- Middle shell of a folding quadcopter; carries the electronics and the upper half of four arm hinges. 200,000 a year.
- Datum (mm): centre of the rotor square, z from the ground, nose toward −y.
- Belly cover: meets it at z 24. Four hinge posts at (±44.0, ±54.2), tips 4.8 across, end at z 31.1, with pilots for 1.7 screws. Their diagonal scatters by ±0.26 against this part.
- Arms: 13 wide, top at z 29.4; open 35° off the cross axis, stopped by a square heel; fold toward midships. Lift 0.59 N at radius 41.5.
- Canopy: sits at z 37; 1.7 screws rise at (±14.6, −47.5) and (±17.4, 44).
- Flight board: underside z 34.2, 1.4 screws at (±12, −16.5) and (±12, 22.8); pressed with 2.6 N at (0, −33.5).
- Battery: 28.4 wide, top z 30.0 with 2.2 chamfers along both sides, leaves at the tail.
- Camera: two 6 mm O-rings at x ±15.45, axis y −63, z 24, to be squeezed lightly. Its body is 24.1 wide, with its top at z 29.7 when level, and tilts down by 90°.
- Video module: 22 × 28, centred on (0, −36), on pegs of the belly cover; to be held down on its board's top at z 25.6, beside a shield 18 wide.
- Nose: a lens 30.2 wide, with flanges 31.8 wide behind the wall; a lamp board 26 × 6 × 0.8 stands on the deck, rear face at y −66.5.
- Through the deck: four arm plugs, 9.9 × 4.3, beside the flanks at y ±33; the battery connector under the flight board, 13.4 wide, y −19.2 to −9.4.

One piece has to place four hinges, a board and a camera, so I mould it in ABS with flanks of about 1.15 mm. A 1 mm deck with its underside at z = 30.2 clears the battery by 0.2 mm and ties the flanks together. Openings in it pass plugs, connector and air.

Each upper cheek has a socket 5.2 mm wide and 1.6 mm deep for a post's tip. At the socket's mouth the post is 4.83 mm, so two opposite fits take up ±0.37 mm on the diagonal, against the ±0.26 mm asked. The pivot screws, 1.7 mm in holes of 2 mm, allow less: 2 × 0.15 = ±0.30 mm, which still covers it. The boss round the socket keeps 0.93 mm of wall. The fork is cut long on the side to which the arm folds and short on the other, where a buttress stops the arm's heel.

Bosses 3 mm high carry the board, and a cross rib under y = −33.5 takes the push on the button. Half-round saddles of 2.84 mm radius squeeze the O-rings by 0.16 mm.

The model, in FreeCAD:

```python
"""Main body."""

import FreeCAD as App
import Part
from FreeCAD import Vector
from math import atan2, cos, degrees, radians, sin, sqrt, tan

WALL = 1.15
THIN = 1.0
DRAFT = 1
BOARD_T = 0.8
ROTOR = 78  # half the side of the rotor square
ARM_ANGLE, ARM_L = 35, 41.5
ELBOW = (ROTOR - ARM_L * cos(radians(ARM_ANGLE)), ROTOR - ARM_L * sin(radians(ARM_ANGLE)))
BELLY_Z = 15
SEAM_Z = 24
RIM_Z = 37
DECK_Z = 30.2  # underside of the deck
DECK_TOP = DECK_Z + THIN
NOSE_Y, NOSE_HALF, CHIN_Y = -73.5, 16.9, -71.2
FLANK, SHOULDER_Y, WAIST_Y = 23.9, -50, 26
TAIL_Y, TAIL_HALF, TAIL_R = 64.5, 20.6, 15
FLARE = (FLANK - NOSE_HALF) / (SHOULDER_Y - NOSE_Y)
RIM_INSET = (RIM_Z - SEAM_Z) * tan(radians(DRAFT))
BUTTON_Y = -33.5
CASE_SCREWS = [(14.6, -47.5), (-14.6, -47.5), (17.4, 44), (-17.4, 44)]
LENS_HALF = 15.1
STUB_HALF = 7.8
STUB_Z1 = 34.5
STUB_ROOT_X = 19.9
SLOT_Z1 = 29.5
SLOT_LONG = 19
POST_TOP_R = 2.4
POST_TOP = 31.1
PIVOT_SEAT_Z = 32.2
PIVOT_WELL_R = 1.9
POST_SOCKET_R = POST_TOP_R + 0.2  # in the upper cheek, with room for the two shells to shrink differently
BEAM_HALF = 6.5
EYE_R = 3.55
CAMERA_PIVOT = (0, -63, SEAM_Z)
BAY_HALF, BAY_Y, BAY_WALL = 12.4, -52.7, 1.3
CAMERA_R = 5.7
RING_X = 15.45
SADDLE = 1.5
SADDLE_R = 2.84  # greased O-rings 3 x 1.5, squeezed by 0.16
PACK_HALF = 14.2
PACK_Z1 = DECK_Z - 0.2
PACK_KEY = 2.2
FLIGHT_Z = 34.2
FLIGHT_SCREWS = [(12, -16.5), (-12, -16.5), (12, 22.8), (-12, 22.8)]
BLOCK_Y = -16.7
EAR_HALF = 6.7
NOSE_BOARD_Y = -66.5
NOSE_BOARD = (26, 6)
VIDEO_Y, VIDEO_Z, VIDEO_SIZE = -36, 24.6, (22, 28, 3.8)
SMALL = 1.4
CORNERS = [(-1, -1, 1), (1, 1, 1), (1, -1, -1), (-1, 1, -1)]  # sx, sy, hand: front right, rear left, front left, rear right


def elbow(sx, sy):
    """The frame of a corner's arm: on the floor under the pivot, x toward the rotor."""
    angle = degrees(atan2(sy * sin(radians(ARM_ANGLE)), sx * cos(radians(ARM_ANGLE))))
    return App.Placement(Vector(sx * ELBOW[0], sy * ELBOW[1], 0), App.Rotation(Vector(0, 0, 1), angle)).toMatrix()


def bends(corners, z=0):
    """The point and radius of each (x, y, radius) corner, with the directions of the sides before and after it."""
    points = [Vector(x, y, z) for x, y, r in corners]
    result = []
    for i, p in enumerate(points):
        before = (p - points[i - 1]).normalize()
        after = (points[(i + 1) % len(points)] - p).normalize()
        result.append((p, corners[i][2], before, after))
    return result


def inset(corners, d):
    """An outline moved inward by d. Sharp corners stay sharp."""
    moved = []
    for p, r, u, v in bends(corners):
        n1, n2 = Vector(-u.y, u.x, 0), Vector(-v.y, v.x, 0)
        q = p + (n1 + n2) * (d / (1 + n1.dot(n2)))
        if r:
            r += -d if u.cross(v).z > 0 else d
        moved.append((q.x, q.y, r))
    return moved


def outline(corners, z):
    """The closed wire through the rounded corners, at height z."""
    spans = []
    for p, r, u, v in bends(corners, z):
        if r:
            half = u.getAngle(v) / 2
            t = r * tan(half)
            middle = p + (v - u).normalize() * (r / cos(half) - r)
            spans.append((p - u * t, middle, p + v * t))
        else:
            spans.append((p, None, p))
    edges = []
    for (start, middle, end), following in zip(spans, spans[1:] + spans[:1]):
        if middle is not None:
            edges.append(Part.Arc(start, middle, end).toShape())
        edges.append(Part.LineSegment(end, following[0]).toShape())
    return Part.Wire(edges)


def drafted(corners, z0, z1, draft=DRAFT):
    """An outline drawn from z0 to z1, up or down, narrowing by the draft as it goes."""
    d = abs(z1 - z0) * tan(radians(draft))
    return Part.makeLoft([outline(corners, z0), outline(inset(corners, d), z1)], True, True)


def post(r, z0, z1, draft=DRAFT):
    """A round boss or core pin of radius r at z0, narrowing toward z1."""
    base, direction, length = Vector(0, 0, z0), Vector(0, 0, z1 - z0), abs(z1 - z0)
    if draft:
        return Part.makeCone(r, r - length * tan(radians(draft)), length, base, direction)
    return Part.makeCylinder(r, length, base, direction)


def rect(x0, x1, y0, y1, r=0):
    x0, x1 = sorted((x0, x1))
    y0, y1 = sorted((y0, y1))
    return [(x0, y0, r), (x1, y0, r), (x1, y1, r), (x0, y1, r)]


def poly(*points):
    clockwise = sum(a[0] * b[1] - a[1] * b[0] for a, b in zip(points, points[1:] + points[:1])) < 0
    return [(x, y, 0) for x, y in (points[::-1] if clockwise else points)]


def plan(nose_y=NOSE_Y, nose_r=0.0):
    """The fuselage from above, at the seam."""
    half = [
        (NOSE_HALF + FLARE * (nose_y - NOSE_Y), nose_y, nose_r),
        (FLANK, SHOULDER_Y, 45),
        (FLANK, WAIST_Y, 150),
        (TAIL_HALF, TAIL_Y, TAIL_R),
    ]
    return half + [(-x, y, r) for x, y, r in half[::-1]]


def cabin_outline():
    """The room on either side of the seam, round the camera bay."""
    x, y0, y1 = BAY_HALF + BAY_WALL, CHIN_Y + WALL, BAY_Y + WALL
    r = 0.001  # the draft widens this to a round corner
    return inset(plan(CHIN_Y), WALL) + [(-x, y0, 0), (-x, y1, r), (x, y1, r), (x, y0, 0)]


def chin_outline():
    """The room in front of the chin, with a blend round each cheek."""
    y = CHIN_Y + 1.2
    cheek = NOSE_HALF + FLARE * (CHIN_Y - NOSE_Y)
    side = cheek + FLARE * 1.2
    return [
        (-22, NOSE_Y - 30, 0), (22, NOSE_Y - 30, 0), (22, y, 0), (side, y, 0),
        (cheek, CHIN_Y, 1.5), (-cheek, CHIN_Y, 1.5), (-side, y, 0), (-22, y, 0),
    ]


def stub_outline(hand, half, root_x, z):
    """A stub from its round end to where it opens into the fuselage."""
    def root(y):
        return Vector((root_x - ELBOW[0] + hand * y * sin(radians(ARM_ANGLE))) / cos(radians(ARM_ANGLE)), y, z)

    a, b = Vector(0, -half, z), Vector(0, half, z)
    return Part.Wire([
        Part.Arc(a, Vector(half, 0, z), b).toShape(),
        Part.LineSegment(b, root(half)).toShape(),
        Part.LineSegment(root(half), root(-half)).toShape(),
        Part.LineSegment(root(-half), a).toShape(),
    ])


def drafted_stub(hand, half, z0, z1):
    d = abs(z1 - z0) * tan(radians(DRAFT))
    return Part.makeLoft([stub_outline(hand, half, STUB_ROOT_X, z0), stub_outline(hand, half - d, STUB_ROOT_X + d, z1)], True, True)


def stub_slot(hand):
    """The fork's opening: short where the arm's heel stops, long on the side to which the arm folds."""
    return poly(*[(x, hand * y) for x, y in [(10, 10), (-BEAM_HALF, 10), (-BEAM_HALF, 0), (-SLOT_LONG, 0), (-SLOT_LONG, -10), (10, -10)]])


def heel_stop(hand):
    """A buttress on the stub's wall, which takes the heel end on."""
    wall = STUB_HALF - WALL / 2
    return poly(*[(x - BEAM_HALF, hand * y) for x, y in [(0, 5), (0, wall), (-8, wall), (-8, wall - 0.7), (-1.5, 5)]])


def stub(hand):
    """The outside of a stub's upper half, from the seam up."""
    half = drafted_stub(hand, STUB_HALF, SEAM_Z, STUB_Z1)
    # the top edges, but for the one at the root
    rim = [e for e in half.Edges if e.CenterOfMass.z > STUB_Z1 - 0.01 and e.CenterOfMass.x > STUB_ROOT_X - ELBOW[0]]
    return half.makeFillet(1.3, rim)


def pack_key(inset=0.0):
    """The room under the chamfers of the battery's lid. The mouth has them too, and refuses a pack that is upside down."""
    corner = PACK_HALF - PACK_KEY + PACK_Z1 - inset * sqrt(2)
    y = TAIL_Y + 5
    points = [Vector(0, -y, corner), Vector(corner - BELLY_Z, -y, BELLY_Z), Vector(BELLY_Z - corner, -y, BELLY_Z)]
    return Part.Face(Part.makePolygon(points + points[:1])).extrude(Vector(0, 2 * y, 0))


def body_hollows():
    """All that is cored out of the main body from below."""
    mouth = drafted(rect(-PACK_HALF - 0.3, PACK_HALF + 0.3, 50, TAIL_Y + 3), SEAM_Z, DECK_Z)  # for the battery
    hollows = [
        drafted(cabin_outline(), SEAM_Z, DECK_Z),
        drafted(rect(-BAY_HALF, BAY_HALF, NOSE_Y - 30, BAY_Y), SEAM_Z, DECK_Z),
        drafted(chin_outline(), SEAM_Z, DECK_Z),  # under the nose
        drafted(rect(-4.5, 4.5, BAY_Y - 2, BAY_Y + 3), SEAM_Z, DECK_Z),  # camera flex
        mouth.common(pack_key(-0.25)),
    ]
    for sx, sy, hand in CORNERS:
        frame = elbow(sx, sy)
        hollows.append(drafted_stub(hand, STUB_HALF - WALL, SEAM_Z, STUB_Z1 - WALL).transformed(frame))
        hollows.append(drafted(stub_slot(hand), SEAM_Z, SLOT_Z1, 0.5).transformed(frame))
    return hollows


def pivot_well():
    points = [(0, POST_TOP), (1, POST_TOP), (1, PIVOT_SEAT_Z), (PIVOT_WELL_R - 0.05, PIVOT_SEAT_Z), (PIVOT_WELL_R, STUB_Z1), (0, STUB_Z1), (0, POST_TOP)]
    profile = Part.Face(Part.makePolygon([Vector(r, 0, z) for r, z in points]))
    return profile.revolve(Vector(0, 0, 0), Vector(0, 0, 1), 360)


def saddle(side):
    """The rib that bears on a camera peg's O-ring."""
    return rect(side * (RING_X - SADDLE / 2), side * (RING_X + SADDLE / 2), CAMERA_PIVOT[1] - 4.2, CAMERA_PIVOT[1] + 4.2)


def peg_seats():
    length = 2 * RING_X + SADDLE + 0.6
    seats = Part.makeCylinder(SADDLE_R, length, Vector(0, 0, -length / 2))
    seats.rotate(Vector(0, 0, 0), Vector(0, 1, 0), 90)
    seats.translate(Vector(*CAMERA_PIVOT))
    return seats


body = drafted(plan(nose_r=1.5), SEAM_Z, RIM_Z)
body = body.multiFuse([stub(hand).transformed(elbow(sx, sy)) for sx, sy, hand in CORNERS]).removeSplitter()
body = body.cut(drafted(inset(plan(), RIM_INSET + WALL), RIM_Z, DECK_TOP, 0.5))
body = body.cut(body_hollows()).removeSplitter()
body = body.cut(drafted(rect(-LENS_HALF - 0.15, LENS_HALF + 0.15, NOSE_Y - 2, NOSE_Y + 3), RIM_Z, DECK_TOP, 0.5)).removeSplitter()

# Upper cheeks: pivot bosses and heel stops
cheeks, wells = [], []
for sx, sy, hand in CORNERS:
    frame = elbow(sx, sy)
    cheeks.append(post(EYE_R + 0.05, STUB_Z1 - WALL, SLOT_Z1).transformed(frame))
    for angle in (-65, 0, 65):
        rib = drafted(rect(EYE_R - 0.5, STUB_HALF - WALL / 2, -0.6, 0.6), STUB_Z1 - WALL, SLOT_Z1 + 0.3)
        rib.rotate(Vector(0, 0, 0), Vector(0, 0, 1), angle)
        cheeks.append(rib.transformed(frame))
    cheeks.append(drafted(heel_stop(hand), STUB_Z1 - WALL, SEAM_Z, 0.6).transformed(frame))
    wells.append(post(POST_SOCKET_R, SLOT_Z1, POST_TOP, 0).transformed(frame))
    wells.append(pivot_well().transformed(frame))
body = body.multiFuse(cheeks).removeSplitter()
body = body.cut(wells).removeSplitter()

# Camera saddles and tilt stops, lens backing and the nose board's slots
supports, slots = [], []
for side in (1, -1):
    supports += [
        drafted(saddle(side), DECK_Z, SEAM_Z, 0.5),
        drafted(rect(side * 7.5, side * 8.5, CAMERA_PIVOT[1] - 4.2, CAMERA_PIVOT[1] + 6), DECK_Z, SEAM_Z + CAMERA_R),
        drafted(rect(side * 13.6, side * 14.6, NOSE_Y + 2.7, NOSE_BOARD_Y - BOARD_T - 0.05), DECK_TOP, RIM_Z - 1.5),
        drafted(rect(side * 11.8, side * 14.3, NOSE_BOARD_Y - 3, NOSE_BOARD_Y + 1.1), DECK_TOP, RIM_Z - 1.5),
    ]
    slots.append(drafted(rect(side * 11, side * (NOSE_BOARD[0] / 2 + 0.15), NOSE_BOARD_Y - BOARD_T - 0.1, NOSE_BOARD_Y + 0.1), RIM_Z, DECK_TOP, 0.5))
body = body.multiFuse(supports).removeSplitter()
body = body.cut(slots + [peg_seats()]).removeSplitter()

# Four ribs keep the video module on its pegs, and leave its shield bare
ribs = []
for x in (-(VIDEO_SIZE[0] - 1.4) / 2, (VIDEO_SIZE[0] - 1.4) / 2):
    for y in (VIDEO_Y + 2.5 - 5.5, VIDEO_Y + 2.5 + 5.5):
        ribs.append(drafted(rect(x - 0.6, x + 0.6, y - 1.2, y + 1.2), DECK_Z, VIDEO_Z + 1))

# Deck: board bosses, screw holes, windows for leads and connector, lightening openings
bosses = [post(1.6, DECK_TOP, FLIGHT_Z).translated(Vector(x, y, 0)) for x, y in FLIGHT_SCREWS]
bosses.append(drafted(rect(-8, 8, BUTTON_Y - 0.65, BUTTON_Y + 0.65), DECK_TOP, FLIGHT_Z))  # takes the push on the button
body = body.multiFuse(ribs + bosses).removeSplitter()

holes = [post(0.4 * SMALL, FLIGHT_Z, DECK_Z, 0).translated(Vector(x, y, 0)) for x, y in FLIGHT_SCREWS]
holes += [post(1, DECK_TOP, DECK_Z, 0).translated(Vector(x, y, 0)) for x, y in CASE_SCREWS]
openings = [
    rect(-EAR_HALF - 0.6, EAR_HALF + 0.6, BLOCK_Y - 2.9, BLOCK_Y + 7.6, 1),
    rect(-10.5, 10.5, -49, -41, 2),
    rect(-4.5, 4.5, -60.5, BAY_Y + 1.5, 1),
    rect(-8, 8, BUTTON_Y + 2.5, BLOCK_Y - 5.8, 2),  # air over the video module's shield
    rect(-19.5, 19.5, -10.5, 19, 4),
    rect(-13.5, 13.5, 27, 58.5, 5),
    rect(11, 19.5, -25, -19.5, 2),
    rect(-11, -19.5, -25, -19.5, 2),
]
for sx, sy, hand in CORNERS:  # an arm's plug passes here
    openings.append(rect(sx * 16.3, sx * 21, sy * 27.5, sy * 38.5, 0.6))
body = body.cut(holes + [drafted(opening, DECK_TOP, DECK_Z) for opening in openings]).removeSplitter()

result = body
Part.show(result)
```
